Design the block that joins the yaw and shoulder servos of a desk robot arm. Datum: yaw axis, z up from the table, x forward.

Each servo's case is 22.8 x 12.2 mm and runs 15.9 mm behind its ear plane. The ears span 32.3 mm, with 2 mm self-tapping screws at 27.8 mm pitch.
- **Yaw servo:** shaft down on the datum axis, ear plane z = 16.1, case middle x = 5.3. Lead leaves rearward at z = 28.1.
- **Shoulder servo:** shaft toward +y at x = 10.6, z = 39; ear plane y = 6.4, case middle x = 5.3. Lead leaves forward at y = -5.6.
- **Pivot screw:** on the shoulder axis, entering at y = -18; thread 2.5 x 6 mm.
- **Upper arm:** straddles the block, inner faces y = ±20.7, and swings 90° each way. Its first rung passes 23.5 mm from the shoulder axis.

Three leads come down the back. Stall torque is 0.18 N m per servo. Indoor use; 100 a year.

Two servos at right angles give two stacked blocks: the lower 18.8 mm wide, the upper 24.4 mm. PLA is printed upright on the yaw servo's ear face, with support under the upper block's overhang.

Pockets 23.3 mm long leave 0.25 mm at each end of a case. The yaw servo slides in from the open side, with a groove for its lead. The shoulder servo drops in from above and stops on two sloped ridges, which centre it on the pivot screw's axis. The end walls are 4.75 mm thick and take the ear screws in 1.6 mm pilots. A cone thickens the 3 mm pivot wall to 5.4 mm, so that most of the 6 mm thread bites.

Windows let the leads out, and a channel about 15 mm wide takes three of them down the back. A square top rear corner would clear the arm's first rung by only 1.0 mm; sloping it back gives 1.7 mm.

The model, in build123d:

```python
"""Turret."""

from functools import cache
from math import radians, sin
from build123d import *

SERVO_L, SERVO_W = 22.8, 12.2
SERVO_UP, SERVO_DOWN = 6.8, 15.9
SERVO_NOSE = 6.1  # output axis to the nearer end
SERVO_MID = SERVO_L / 2 - SERVO_NOSE  # output axis to the middle of the case
SERVO_CORNER = 1
EAR_SPAN = 32.3
EAR_PITCH = 27.8
COLLAR_H = 4
COLLAR_TOP = SERVO_UP + COLLAR_H
SPLINE_H = 3
SPLINE_TOP = COLLAR_TOP + SPLINE_H
LEAD_Z = -12
HORN_WEB = 1.2
HORN_TOP = SPLINE_TOP + HORN_WEB
PILOT_D = 1.6
EAR_PILOT_L = 6.8
PIVOT_PILOT = 2
LEAD_IN = 0.3
POCKET_PLAY = 0.5
POCKET_L, POCKET_W = SERVO_L + POCKET_PLAY, SERVO_W + POCKET_PLAY
SEAT_L = EAR_SPAN + POCKET_PLAY
SEAT_FAR, SEAT_NEAR, SEAT_WALL = 6.4, -18, 3  # ear face, pivot face, pivot wall
SEAT_BOSS_D, SEAT_BOSS_H = 5.4, 2.4  # thickens the wall round the pivot screw
SEAT_LEAD_IN, RIDGE_L, RIDGE_PLAY = 0.6, 14, 0.05  # a chamfer where the servo goes in, and two ridges that centre it where it stops
SIDE_OUTLET = SEAT_FAR + LEAD_Z
LEAD_WINDOW = (5.4, 4.6)
LEAD_GROOVE = 1.6  # takes a lead to its window while the servo slides in
BASE_T = 5
THRUST_PLAY = 0.3
YAW_HORN_Z = BASE_T + THRUST_PLAY + COLLAR_TOP - HORN_TOP  # underside of the yaw horn
TURRET_Z = YAW_HORN_Z + HORN_TOP
TURRET_W, SERVO_GAP = 18.8, 0.9
TURRET_STEP = TURRET_Z + SERVO_DOWN + SERVO_GAP
SHOULDER_X = 2 * SERVO_MID
SHOULDER_Z = TURRET_STEP + SERVO_W / 2
TURRET_TOP = SHOULDER_Z + SERVO_W / 2
YAW_WINDOW_Z = 27.4
CHANNEL_Y, RELIEF = 0.4, 3.6  # the leads' channel down the back, and the slopes beside it that the lowest rung passes
FORE_H = 12.6
FORE_EDGE = 0.3
FROM_BELOW = (Align.CENTER, Align.CENTER, Align.MIN)


def across(y):
    """The plane at y that is sketched in x and z; it extrudes toward -y."""
    return Plane.XZ.offset(-y)


def seat_pocket(back=SEAT_NEAR + SEAT_WALL, mouth=SEAT_FAR):
    """Plan of the pocket for an SG90, with a lead-in at its mouth."""
    half = POCKET_L / 2
    side = [(half, back), (half, mouth - LEAD_IN), (half + LEAD_IN, mouth)]
    with BuildSketch(mode=Mode.PRIVATE) as plan:
        Polygon(*side, *[(-x, y) for x, y in reversed(side)], align=None)
    return plan.sketch


@cache
def seat_boss():
    """The cone inside a seat's pivot wall, on the joint's axis."""
    with BuildPart(across(SEAT_NEAR + SEAT_WALL + SEAT_BOSS_H), mode=Mode.PRIVATE) as boss:
        Cone(SEAT_BOSS_D / 2, SEAT_BOSS_D / 2 + SEAT_BOSS_H, SEAT_BOSS_H, align=FROM_BELOW)
    return boss.part


@cache
def seat_holes(middle):
    """Pilots for the pivot screw on the joint's axis and for the two ear screws of a servo whose middle is at that x."""
    with BuildPart(mode=Mode.PRIVATE) as holes:
        with BuildSketch(across(SEAT_FAR)):
            with Locations((middle, 0)), GridLocations(EAR_PITCH, 0, 2, 1):
                Circle(PILOT_D / 2)
        extrude(amount=EAR_PILOT_L)
        with BuildSketch(across(SEAT_NEAR)):
            Circle(PIVOT_PILOT / 2)
        extrude(amount=-SEAT_WALL - SEAT_BOSS_H)
    return holes.part


@cache
def seat_ridges():
    """Two ridges, drawn along the upper edges of a seat; the turret turns them over, to its lower edges. The case's round corners stop on their slopes, which centre it on the joint's axis."""
    level = FORE_H / 2 - FORE_EDGE
    tip = (SERVO_L + SERVO_W) / 2 - 2 * SERVO_CORNER + (SERVO_CORNER + RIDGE_PLAY) / sin(radians(45)) - level
    with BuildPart(mode=Mode.PRIVATE) as ridges:
        with BuildSketch(across(SEAT_FAR - 2 * LEAD_IN)):
            Polygon((tip, level), (tip + 1, level - 1), (tip + 1, FORE_H / 2), (tip + FORE_EDGE, FORE_H / 2), align=None)
            mirror(about=Plane.YZ)
        extrude(amount=RIDGE_L)
    return ridges.part


@cache
def seat_mouth():
    """Lead-in, drawn for a servo that enters its seat from below, at z = 0, and turned over for the turret: one chamfer for each end of the case and one for the ears."""
    with BuildPart(mode=Mode.PRIVATE) as mouth:
        with BuildSketch(across(SEAT_FAR)):
            Trapezoid(POCKET_L + 2 * SEAT_LEAD_IN, SEAT_LEAD_IN, 45, align=(Align.CENTER, Align.MIN))
        extrude(amount=SEAT_FAR - SEAT_NEAR - SEAT_WALL)
        with BuildSketch(Plane.YZ):
            Polygon((SEAT_FAR - SEAT_LEAD_IN, 0), (SEAT_FAR, 0), (SEAT_FAR, SEAT_LEAD_IN), align=None)
        extrude(amount=SEAT_L / 2, both=True)
    return mouth.part


@cache
def make_turret():
    rear, wall, window_z = SERVO_MID - SEAT_L / 2, (SEAT_L - POCKET_L) / 2, YAW_WINDOW_Z - LEAD_WINDOW[1] / 2
    yaw_pocket, shoulder_pocket = seat_pocket(-POCKET_W / 2, TURRET_W / 2), seat_pocket()
    boss, holes, ridges, mouth = seat_boss(), seat_holes(-SERVO_MID), seat_ridges(), seat_mouth()
    with BuildPart() as turret:
        # Lower block for the yaw servo, upper block for the shoulder servo
        with Locations((SERVO_MID, 0, TURRET_Z)):
            Box(SEAT_L, TURRET_W, TURRET_STEP - TURRET_Z, align=FROM_BELOW)
        with Locations((SERVO_MID, (SEAT_FAR + SEAT_NEAR) / 2, TURRET_STEP)):
            Box(SEAT_L, SEAT_FAR - SEAT_NEAR, TURRET_TOP - TURRET_STEP, align=FROM_BELOW)
        # SG90 pockets; the yaw servo slides in from the far side
        with BuildSketch(Plane.XY.offset(TURRET_Z)):
            with Locations((SERVO_MID, 0)):
                add(yaw_pocket)
        extrude(amount=TURRET_STEP - TURRET_Z, mode=Mode.SUBTRACT)
        with BuildSketch(Plane.XY.offset(TURRET_STEP)):
            with Locations((SERVO_MID, 0)):
                add(shoulder_pocket)
        extrude(amount=TURRET_TOP - TURRET_STEP, mode=Mode.SUBTRACT)
        # The shoulder servo goes in from above and stops on the ridges
        with Locations((SERVO_MID, 0, SHOULDER_Z)):
            add(ridges, rotation=(0, 180, 0))
        with Locations((SERVO_MID, 0, TURRET_TOP)):
            add(mouth, rotation=(0, 180, 0), mode=Mode.SUBTRACT)
        # Lower windows, front and rear; the yaw lead leaves by the rear one
        with Locations((SERVO_MID, 0, YAW_WINDOW_Z)):
            Box(SEAT_L, *LEAD_WINDOW, mode=Mode.SUBTRACT)
        with Locations((rear + wall - LEAD_GROOVE, 0, window_z)):
            Box(wall, TURRET_W, LEAD_WINDOW[1], align=Align.MIN, mode=Mode.SUBTRACT)
        # Upper window for the shoulder lead
        with Locations((SERVO_MID + POCKET_L / 2, SIDE_OUTLET, SHOULDER_Z - LEAD_WINDOW[0] / 2)):
            Box(2 * wall, LEAD_WINDOW[1], LEAD_WINDOW[0], align=FROM_BELOW, mode=Mode.SUBTRACT)
            Box(2 * LEAD_GROOVE, LEAD_WINDOW[1], SERVO_W, align=FROM_BELOW, mode=Mode.SUBTRACT)
        # Channel down the back: the leads lie in it, under the lowest rung's path, and leave below the upper arm
        with Locations((rear, SEAT_NEAR + SEAT_WALL, window_z)):
            Box(wall + 1, CHANNEL_Y - SEAT_NEAR - SEAT_WALL, TURRET_TOP, align=Align.MIN, mode=Mode.SUBTRACT)
        for y, foot in ((SEAT_FAR, TURRET_TOP - RELIEF), (CHANNEL_Y, TURRET_STEP)):
            with BuildSketch(across(y)):
                Polygon((rear, foot), (rear + RELIEF, TURRET_TOP), (rear, TURRET_TOP), align=None)
            extrude(amount=y - SEAT_NEAR, mode=Mode.SUBTRACT)
        with Locations((SHOULDER_X, 0, SHOULDER_Z)):
            add(boss)
            add(holes, mode=Mode.SUBTRACT)
        # Pilots for the yaw servo's ears
        with BuildSketch(Plane.XY.offset(TURRET_Z)):
            with Locations((SERVO_MID, 0)), GridLocations(EAR_PITCH, 0, 2, 1):
                Circle(PILOT_D / 2)
        extrude(amount=EAR_PILOT_L, mode=Mode.SUBTRACT)
    return turret.part


result = make_turret()
```
